A band saw's coolant collects in this tank, settles, and is pumped back to the blade; one person must be able to lift it out for cleaning, with the pump on it. It stands on the floor of a cabinet 669 mm wide and 517 deep inside, and leaves through an opening 468 wide and 326 high. The drain hose, 24 mm thick, ends 148 mm above that floor and hangs into a filter basket 88 mm in diameter and 85 deep, with a rim of 106. The pump has a flange of 120 on four M4 screws at a radius of 52; its body is 70 wide, reaches 165 below the flange and stands 73 above it. Four more M4 screws go into the tank's top, 70 to either side of its long middle line: two 122 from its centre on the basket's side, two 144 on the pump's. At least 8 litres of water-based coolant with fine chips must fit, and 1,500 tanks are made a year.

Water-based coolant would rust steel, so I choose HDPE, moulded rotationally in one hollow piece with a 3 mm wall. The mould is simple enough for 1,500 a year, and there is no seam to leak. Neck and pump opening are cut afterwards.

At 364 × 190 × 180 mm the tank passes the opening with the pump standing on it, 254 high in all. Nine litres fill it to about 154 mm, which leaves some 23 mm against slopping.

The neck for the basket and the 76 mm pump hole lie on either side of a fold in the floor. This weir stands 58 mm high across the full width, so chips that pass the basket settle before they reach the pump. The pump's foot ends about 13 mm above the floor. A recess in each end, 66 high, 100 wide and 35 deep, is a hold for the hands. The full tank with its pump weighs about 11.5 kg, so each hold must take four fingers: at its roof, where they pull, it is still 95 wide and 32 deep. A recess of 58 by 24 would be only 53 by 21 there, and take two or three fingertips. The soft wall won't keep a thread, so the top has 6 mm holes for rivet nuts, whose heads hold the pump's flange 1 mm above it.

CAD program (build123d, mm):

```python
"""Tank."""

import math
from build123d import *

ADD = Mode.ADD
CUT = Mode.SUBTRACT
X, Y, Z = Vector(1, 0, 0), Vector(0, 1, 0), Vector(0, 0, 1)
ORIGIN = (0, 0, 0)
SIDES = (-1, 1)
DRAFT = 1
LOW_DRAFT = 3


def at(point, way=Z, across=None):
    """The place with its origin at point, its z along way and its x along across."""
    way = Vector(way).normalized()
    guide = Vector(across) if across is not None else (Y if abs(way.X) > 0.9 else X)
    return Plane(origin=point, x_dir=guide - way * guide.dot(way), z_dir=way).location


def spot(frame, point=ORIGIN):
    return (frame * Pos(point)).position


def heading(frame, way):
    return spot(frame, way) - spot(frame)


def lean(height, angle=DRAFT):
    """How far a drafted wall leans over that height."""
    return height * math.tan(math.radians(angle))


def about(size, middle=0):
    return middle - size / 2, middle + size / 2


def polar(radius, angle, z=0):
    return Vector(radius * math.cos(math.radians(angle)), radius * math.sin(math.radians(angle)), z)


TANK_L = 364
TANK_W = 190
TANK_H = 180
TANK_WALL = 3
TANK_CORNER_R, TANK_EDGE_R, WEIR_W, WEIR_H, HAND_HOLD = 22, 18, (30, 8), 58, (35, 100, 66)  # weir: at foot and crest; hold, for four fingers: depth, width, height
FILLER_X = -51
PUMP_X = 64
FILLER_D = 96
FILLER_H = 11
PUMP_HOLE_D = 76
RIVET_NUT_D = 6
PUMP_SCREWS = [polar(52, 45 + 90 * k) for k in range(4)]
TANK_SCREWS = [(x, b * 70) for x in (-122, 144) for b in SIDES]
TANK_NUTS = [place + (PUMP_X, 0, TANK_H) for place in PUMP_SCREWS] + [Vector(x, y, TANK_H) for x, y in TANK_SCREWS]


def outline(corners):
    """A sketch through corners (x, y), or (x, y, radius) where they are rounded."""
    with BuildSketch() as sketch:
        with BuildLine():
            Polyline(*[corner[:2] for corner in corners], close=True)
        make_face()
        for x, y, radius in (corner for corner in corners if len(corner) > 2):
            fillet(sketch.vertices().sort_by_distance((x, y, 0))[0], radius)
    return sketch.sketch


def oblong(x, y, *radius):
    return [(x[0], y[0], *radius), (x[1], y[0], *radius), (x[1], y[1], *radius), (x[0], y[1], *radius)]


def prism(axis, shape, span, mode=ADD, taper=0, frame=Pos()):
    """Extrudes a sketch or a list of corners over span; its two coordinates are the other axes in their order."""
    plane, way = {"X": (Plane.YZ, X), "Y": (Plane.XZ, Y), "Z": (Plane.XY, Z)}[axis]
    sketch = outline(shape) if isinstance(shape, list) else shape
    length = span[1] - span[0]
    extrude(frame * Pos(way * span[0]) * plane.location * sketch, abs(length), dir=heading(frame, way * length).normalized(), taper=taper, mode=mode)


def drafted(axis, shape, span, angle=DRAFT, edge=0, mode=ADD, frame=Pos()):
    """A cast prism that narrows toward the second end of span, where its edge is rounded."""
    way = heading(frame, {"X": X, "Y": Y, "Z": Z}[axis] * (span[1] - span[0]))
    with BuildPart() as form:
        prism(axis, shape, span, frame=frame)
        foot, *walls, _ = form.faces().sort_by(Axis(ORIGIN, way))
        draft(walls, Plane(foot.center(), z_dir=way), angle)
        if edge:
            fillet(form.faces().sort_by(Axis(ORIGIN, way))[-1].edges(), edge)
    add(form.part, mode=mode)


def cast_boss(diameter, top, way, height, angle=LOW_DRAFT, mode=ADD):
    """A cone whose top of that diameter lies at top and looks along way."""
    turned([(0, 0), (diameter / 2, 0), (diameter / 2 + lean(height, angle), -height), (0, -height)], mode, at(top, way))


def kinks(part, edges, inside=False):
    """Those of the edges that are sharp outside corners, or sharp inside ones."""
    def sharp(edge):
        sides = [(face.normal_at(edge @ 0.5), rim[edge]) for face, rim in rims if edge in rim]
        (left, border), (right, _) = sides[0], sides[-1]
        return (left - right).length > 0.1 and (left.cross(right).dot(border % 0.5) < 0) == inside

    rims = [(face, {edge: edge for edge in face.edges()}) for face in part.faces()]  # each edge, as it runs round that face
    return [edge for edge in edges if sharp(edge)]


def hollows(part, edges):
    return kinks(part, edges, True)


def roots(builder):
    """The sharp inside corners that the last feature made."""
    fresh = [edge.center() for edge in builder.edges(Select.NEW) or builder.edges(Select.LAST)]
    return hollows(builder.part, [edge for edge in builder.edges() if edge.center() in fresh])


def bosses(diameter, places, way, length, mode=ADD):
    with Locations(*[at(place, way) for place in places]):
        Cylinder(diameter / 2, length, align=(Align.CENTER, Align.CENTER, Align.MIN), mode=mode)


def holes(diameter, places, way, depth):
    bosses(diameter, places, way, depth, CUT)


def turned(profile, mode=ADD, frame=Pos(), arc=360):
    """Revolves corners (radius, z) about the frame's z."""
    sketch = outline(profile) if isinstance(profile, list) else profile
    revolve(frame * Plane.XZ.location * sketch, Axis(spot(frame), heading(frame, Z)), arc, mode=mode)


def tank_body(inset, neck=FILLER_H):
    """The tank's outside, or what lies inset from it; the mould parts at half its height."""
    with BuildPart() as body:
        for end in (inset, TANK_H - inset):
            drafted("Z", oblong(about(TANK_L - 2 * inset), about(TANK_W - 2 * inset), TANK_CORNER_R - inset), (TANK_H / 2, end), edge=TANK_EDGE_R - inset)
        weir = [(-40, -5), (-40, inset), (-WEIR_W[0] / 2 - inset, inset, 10 - inset), (-WEIR_W[1] / 2 - inset, WEIR_H + inset, 3 + inset)]  # keeps the chips from the pump
        prism("Y", weir + [(-x, *rest) for x, *rest in weir[::-1]], about(TANK_W), CUT)
        for a in SIDES:  # hand holds
            drafted("Z", oblong(about(2 * (HAND_HOLD[0] + inset), a * TANK_L / 2), about(HAND_HOLD[1] + 2 * inset), 12 + inset), (0, HAND_HOLD[2] + inset), 2, 8 + inset, CUT)
        fillet(kinks(body.part, body.edges()), 6 - inset)
        cast_boss(FILLER_D - 2 * inset - 2 * lean(neck, 2), (FILLER_X, 0, TANK_H + neck), Z, neck + inset, 2)
        fillet(roots(body), 3 + inset)
    return body.part


with BuildPart() as tank:
    add(tank_body(0))
    add(tank_body(TANK_WALL), mode=CUT)
    holes(PUMP_HOLE_D, [(PUMP_X, 0, TANK_H)], -Z, TANK_WALL)
    holes(RIVET_NUT_D, TANK_NUTS, -Z, TANK_WALL)

result = tank.part
```
